A closed case holds the reduction gears of a small floor robot and carries its swivelling wheel turret. Datum: main shaft axis, and z 0 at the seat on the chassis.

Chassis screws are at (−19, ±20) and (18, ±22.5), round a well of Ø40 mm. The steel main shaft, Ø3.5 mm, turns at 370 rpm; its gear starts at z 2.3. From below, the turret's nylon collar, Ø7 mm, pushes up at z −2 with up to 9 N. Two Ø2 × 12 mm pins carry gears at (7.1, −8.4) from z 2.3 and at (17.0, −3.8) from z 5.3. The motor's pinion turns at (27.4, 0). The gears are up to 17 mm across. A cover closes the case at z 13, with screws at (−8, ±13.5) and (17, 12.5). Hair and dust must stay out; 100,000 a year.

Shaft, pins and turret all meet in this piece, so I mould it in acetal, which serves as the bearing itself. The main shaft runs in a bore of 3.62 mm, 3.9 mm long. The nylon collar bears on a raised pad of the same moulding. With 9 N on about 24 mm² the pressure is under 0.4 MPa.

That thrust arrives in the middle of a floor only 1.6 mm thick. Eight ribs underneath lead it out to a ring, which also centres the case in the chassis well. From there it passes to four ears, each with a gusset on both sides of its screw head.

The gear pins press into blind bores of 1.95 mm, so they can't drop through, and their spacing comes from one core.

The outline is two arcs, wide round the main shaft and narrow round the motor's pinion. All features lie along the mould's pull.

The model, in FreeCAD:

```python
"""Gear case. Its z counts from the ground under the robot: the seat on the chassis, z 0 in the brief, is at CASE_Z = 28.5."""

import math
import FreeCAD as App
import Part
from FreeCAD import Vector

RIB = 1.2
DRAFT = 1
DEEP_DRAFT = 0.6
PILOT_D, CLEAR_D, BOSS_D = 1.8, 2.5, 4.8  # for 2.2 thread-forming screws
SHAFT_D = 2
PRESS_FIT, JOURNAL_PLAY = 0.05, 0.12  # the gear train's bores are brought to size when their moulds are tried out
PRESS_D = SHAFT_D - PRESS_FIT
LEAD_IN, END_PLAY = 0.3, 0.3
WELL_D = 40.8
MODULE = 0.5
PINION_TEETH = 12
WHEEL_TEETH = 32
STAGE_SPAN, STAGE_ANGLES = MODULE * (PINION_TEETH + WHEEL_TEETH) / 2, (-50, 25, 20)
CASE_Z, CASE_TOP, CASE_WALL, CASE_R, CASE_NOSE_R = 28.5, 41.5, 1.6, 22.2, 15
CASE_SCREWS, CASE_EARS = [(-8, 13.5), (-8, -13.5), (17, 12.5)], [(x, side * y) for x, y in ((-19, 20), (18, 22.5)) for side in (1, -1)]
EAR_WIDTH, EAR_THICK, CASE_RIBS, CASE_RIB_Z = 9, 2, 8, CASE_Z - 1.6
GEAR_Z = 30.8
PINION_FACE = 3.4
GEAR_RISE = PINION_FACE - 0.4
FIRST_PIN_Z, SECOND_PIN_Z = CASE_Z + 1.2, CASE_RIB_Z + 1
KINGPIN_D = 3.5
THRUST_D = 7
THRUST_Z = 26.5

ORIGIN, UP = Vector(0, 0, 0), Vector(0, 0, 1)


def polar(r, angle, centre=(0, 0)):
    return centre[0] + r * math.cos(math.radians(angle)), centre[1] + r * math.sin(math.radians(angle))


def taper(height, lean):
    return height * math.tan(math.radians(lean))


def outline(points):
    return Part.Face(Part.makePolygon(points + points[:1]))


def disc(d, z0, z1, point=(0, 0)):
    """An upright cylinder from z0 up to z1."""
    return Part.makeCylinder(d / 2, z1 - z0, Vector(point[0], point[1], z0))


def bore(d, z0, z1, point=(0, 0), lead=LEAD_IN, lean=0):
    """A cored hole from its mouth at z0 down to z1, with a lead-in; it narrows by lean degrees a side."""
    end = d / 2 - taper(z0 - z1, lean)
    profile = [(0, z0), (d / 2 + lead, z0), (d / 2, z0 - lead), (end, z1), (0, z1)]
    hole = outline([Vector(r, 0, z) for r, z in profile]).revolve(ORIGIN, UP, 360)
    return hole.translated(Vector(point[0], point[1], 0))


def screw_boss(point, root, top, d=BOSS_D, lean=DRAFT):
    return Part.makeCone(d / 2 + taper(top - root, lean), d / 2, top - root, Vector(point[0], point[1], root))


def two_circle_plan(r0, r1, span, z):
    """The outline round a circle at the origin and one at x = span."""
    touch = math.degrees(math.acos((r0 - r1) / span))
    a = Vector(*polar(r0, touch), z)
    b = Vector(*polar(r0, -touch), z)
    c = Vector(*polar(r1, -touch, (span, 0)), z)
    d = Vector(*polar(r1, touch, (span, 0)), z)
    return Part.Wire([
        Part.Arc(a, Vector(-r0, 0, z), b).toShape(),
        Part.LineSegment(b, c).toShape(),
        Part.Arc(c, Vector(span + r1, 0, z), d).toShape(),
        Part.LineSegment(d, a).toShape(),
    ])


SECOND_PIN = polar(STAGE_SPAN, STAGE_ANGLES[0])
FIRST_PIN = polar(STAGE_SPAN, STAGE_ANGLES[1], SECOND_PIN)
MOTOR_AT = polar(STAGE_SPAN, STAGE_ANGLES[2], FIRST_PIN)


def case_plan(grow, z):
    return two_circle_plan(CASE_R + grow, CASE_NOSE_R + grow, MOTOR_AT[0], z)


def case_ear(x, y):
    """A lug for one screw, with a gusset up the wall on each side of the head."""
    reach = math.hypot(x, y)
    lug = Part.Face(two_circle_plan(EAR_WIDTH / 2, EAR_WIDTH / 2, 9, CASE_Z)).extrude(Vector(0, 0, EAR_THICK))
    lug = lug.translated(Vector(reach - 9, 0, 0))
    slope = [(reach - 13, CASE_Z), (reach + 1, CASE_Z), (reach + 1, CASE_Z + EAR_THICK), (reach - 8, CASE_TOP - 2), (reach - 13, CASE_TOP - 2)]
    gusset = outline([Vector(px, -EAR_WIDTH, pz) for px, pz in slope]).extrude(Vector(0, 2 * EAR_WIDTH, 0))
    lean = taper(CASE_TOP - CASE_Z, DEEP_DRAFT)
    y0, y1 = EAR_WIDTH / 2 - 1.6, EAR_WIDTH / 2 - 0.2
    webs = []
    for side in (-1, 1):
        web = outline([
            Vector(0, side * y0, CASE_Z),
            Vector(0, side * y1, CASE_Z),
            Vector(0, side * (y1 - lean), CASE_TOP),
            Vector(0, side * (y0 + lean), CASE_TOP),
        ]).extrude(Vector(2 * reach, 0, 0))
        webs.append(gusset.common(web))
    ear = lug.fuse(webs).removeSplitter()
    return ear.rotated(ORIGIN, UP, math.degrees(math.atan2(y, x)))


floor = CASE_Z + CASE_WALL
case = Part.makeLoft([case_plan(taper(CASE_TOP - CASE_Z, DEEP_DRAFT), CASE_Z), case_plan(0, CASE_TOP)], True, True)
case = case.fuse([case_ear(*at) for at in CASE_EARS]).removeSplitter()
inset = -CASE_WALL + 0.2
case = case.cut(Part.makeLoft([case_plan(inset - taper(CASE_TOP - floor, DEEP_DRAFT), floor), case_plan(inset, CASE_TOP)], True, True))

# A ring centres it in the base's well; ribs lead the turret's thrust out to that
pads = [disc(WELL_D - 1, CASE_RIB_Z, CASE_Z).cut(disc(WELL_D - 3.6, CASE_RIB_Z, CASE_Z))]
for k in range(CASE_RIBS):
    rib = Part.makeBox(WELL_D / 2 - 1.2 - 3, RIB, CASE_Z - CASE_RIB_Z, Vector(3, -RIB / 2, CASE_RIB_Z))
    pads.append(rib.rotated(ORIGIN, UP, STAGE_ANGLES[0] + 360 * k / CASE_RIBS))
pads.append(disc(THRUST_D + 0.6, THRUST_Z, CASE_Z))
pads.append(disc(KINGPIN_D + 2.6, floor, GEAR_Z - END_PLAY - 0.1))
pads.append(disc(4.4, CASE_RIB_Z, GEAR_Z - 0.05, SECOND_PIN))
first_rise = GEAR_Z + GEAR_RISE - 0.05 - floor
pads.append(Part.makeCone(2.2, 2.2 - taper(first_rise, DRAFT), first_rise, Vector(*FIRST_PIN, floor)))
pads += [screw_boss(at, floor - 0.5, CASE_TOP) for at in CASE_SCREWS]
case = case.fuse(pads).removeSplitter()

holes = [
    bore(KINGPIN_D + JOURNAL_PLAY, GEAR_Z - END_PLAY - 0.1, THRUST_Z),
    bore(PRESS_D, GEAR_Z - 0.05, SECOND_PIN_Z, SECOND_PIN),
    bore(PRESS_D, GEAR_Z + GEAR_RISE - 0.05, FIRST_PIN_Z, FIRST_PIN),
]
holes += [bore(PILOT_D, CASE_TOP, floor, at, lean=DEEP_DRAFT) for at in CASE_SCREWS]
holes += [disc(CLEAR_D, CASE_Z, CASE_Z + EAR_THICK, at) for at in CASE_EARS]

result = case.cut(holes).removeSplitter()
Part.show(result)
```
